In the waist of a welding robot, a motor pinion of module 1.5 with 26 teeth, 99 mm off the waist axis, has to drive the hollow sun sleeve of a reducer with up to 38 N m at the sleeve and about 1,140 rpm. Measured up from the lower face of the supporting ball bearing (80 x 100 x 10 mm, its outer ring flush with the housing's deck), the pinion's teeth span 10 to 27 mm and the sleeve's flange rests at 27 mm, with a 71.96 mm spigot reaching 4 mm down and six M5 threads on a 100 mm circle. A 60 mm cable tube passes through the middle, the greased room round the gear is 170 mm across, and 300 are made a year.

The centre distance fixes the teeth: 2 × 99 / 1.5 − 26 = 106, with tips at 162 mm, 4 mm clear of the room's wall. At 38 N m the tooth force is 38 / 0.0795 = 480 N; on a 15 mm face that bends the teeth with only about 50 MPa. Wear decides the material, so it is 16MnCr5, hobbed and case-hardened.

The flanks are left as hardened. Each tooth is therefore cut 0.09 mm thin, to leave room for growth and run-out.

A journal for the bearing stands below the disc. An 86 mm shoulder lifts the disc 2 mm clear of the deck and the bearing's outer ring. On top, a 72 mm register 5 mm deep centres the sleeve. Journal and register are ground, because they set how true the gear runs. Six counterbored holes take the sleeve's screws from below, and the 66 mm bore clears the cable tube by 3 mm all round.

The part in CadQuery (millimetres):

```python
"""Centre gear."""

import math
import cadquery as cq

LEAD_IN = 0.5
CLEAR = {3: 3.4, 4: 4.5, 5: 5.5, 6: 6.6, 8: 9, 10: 11, 12: 13, 16: 18}  # ISO 273


def polar(radius, angle):
    return radius * math.cos(math.radians(angle)), radius * math.sin(math.radians(angle))


def bolt_circle(d, count):
    return [polar(d / 2, (k + 0.5) * 360 / count) for k in range(count)]


BACKLASH = 0.06


def tip_d(module, teeth):
    return module * (teeth + 2)


def involute(base, r):
    return math.tan(math.acos(min(base / r, 1))) - math.acos(min(base / r, 1))


def tooth_gap(module, teeth, z0, z1):
    """The gap that follows a tooth on +x, between involute flanks of 20 degrees."""
    thinning = BACKLASH * module
    pitch = module * teeth / 2
    base, root, tip = pitch * math.cos(math.radians(20)), pitch - 1.25 * module, pitch + 1.1 * module

    def half(r):
        return math.degrees((math.pi * module - 2 * thinning) / (4 * pitch) + involute(base, pitch) - involute(base, r))

    radii = (root, (root + tip) / 2, tip)
    near = [polar(r, half(r)) for r in radii]
    far = [polar(r, 360 / teeth - half(r)) for r in radii]
    return (
        cq.Workplane("XY", origin=(0, 0, z0))
        .moveTo(*near[0])
        .threePointArc(near[1], near[2])
        .lineTo(*far[2])
        .threePointArc(far[1], far[0])
        .close()
        .extrude(z1 - z0)
    )


SUN_D = 72
SUN_SCREWS = bolt_circle(100, 6)
THIN_80 = (80, 100, 10)


def k6(size):
    """The journal on which a ball bearing is pressed."""
    return size[0] + 0.01


module, teeth, z0, z1 = 1.5, 106, 12, 27

bore_r, journal_r, sun_r, tip_r = 66 / 2, k6(THIN_80) / 2, SUN_D / 2, tip_d(module, teeth) / 2
profile = [
    (bore_r, LEAD_IN),
    (bore_r + LEAD_IN, 0),
    (journal_r - LEAD_IN, 0),
    (journal_r, LEAD_IN),
    (journal_r, THIN_80[2]),
    (86 / 2, THIN_80[2]),
    (86 / 2, z0),
    (tip_r, z0),
    (tip_r, z1),
    (sun_r + LEAD_IN, z1),
    (sun_r, z1 - LEAD_IN),
    (sun_r, z1 - 5),
    (bore_r, z1 - 5),
]

wheel = cq.Workplane("XZ").polyline(profile).close().revolve(360, (0, 0, 0), (0, 1, 0))

# screw holes, counterbored from the back of the rim
back = cq.Workplane(cq.Plane(origin=(0, 0, z0), xDir=(1, 0, 0), normal=(0, 0, -1)))
wheel = wheel.copyWorkplane(back).pushPoints(SUN_SCREWS).cboreHole(CLEAR[5], 10, 6)

# teeth
gap = tooth_gap(module, teeth, z0, z1).val()
gaps = cq.Workplane("XY").polarArray(0, 0, 360, teeth).eachpoint(lambda loc: gap.moved(loc))

result = wheel.cut(gaps)
```
